Two beams hold up the plate on which the trimmer's arm slews. Each spans the chassis between upright walls that stand 638 mm apart inside, and touches the plate's underside along its whole length. Measured from the slew axis, the beams' centres lie 200 mm to the front and 200 mm to the rear, and the plate's front and rear edges 205 mm.

The chassis floor is 145 mm below the plate's underside. With the arm stretched out over the front, the front beam takes about 9 kN downward near the middle of its span, and the rear one about 7 kN upward. The space below stays damp. We build 150 machines, so 300 beams a year.

Treat the beam as resting freely on the walls, with no help from the plate. Then 9 kN in the middle of 638 mm bends it with 1.44 kN·m.

A 40 x 60 x 3 mm box tube in S235, standing on its narrow side, has a section modulus of about 8.7 cm³ and sees about 165 MPa. Yield is 235 MPa. A 40 mm square tube with the same wall would reach about 300 MPa and fail. Welding to walls and plate only adds to the margin.

The 60 mm depth uses less than half of the room above the floor. The 40 mm top gives the plate's edge a seat and leaves space for a weld beside it.

Both ends are sawn square at 638 mm, and there are no holes. The walls close the ends when the tube is welded in, and it is powder coated with the chassis.

The model, in CadQuery:

```python
"""Cross member. It runs along z from one wall (z = 0) to the other; y is up, and x = y = 0 is the middle of its section."""

import cadquery as cq

TUB_W = 638
CROSS_MEMBER = (40, 60, 3)


def box_section(w, h, wall, length):
    outer = cq.Workplane("XY").rect(w, h).extrude(length).edges("|Z").fillet(1.5 * wall)
    inner = cq.Workplane("XY").rect(w - 2 * wall, h - 2 * wall).extrude(length).edges("|Z").fillet(wall / 2)
    return outer.cut(inner)


section = CROSS_MEMBER
length = TUB_W

result = box_section(*section, length)
```
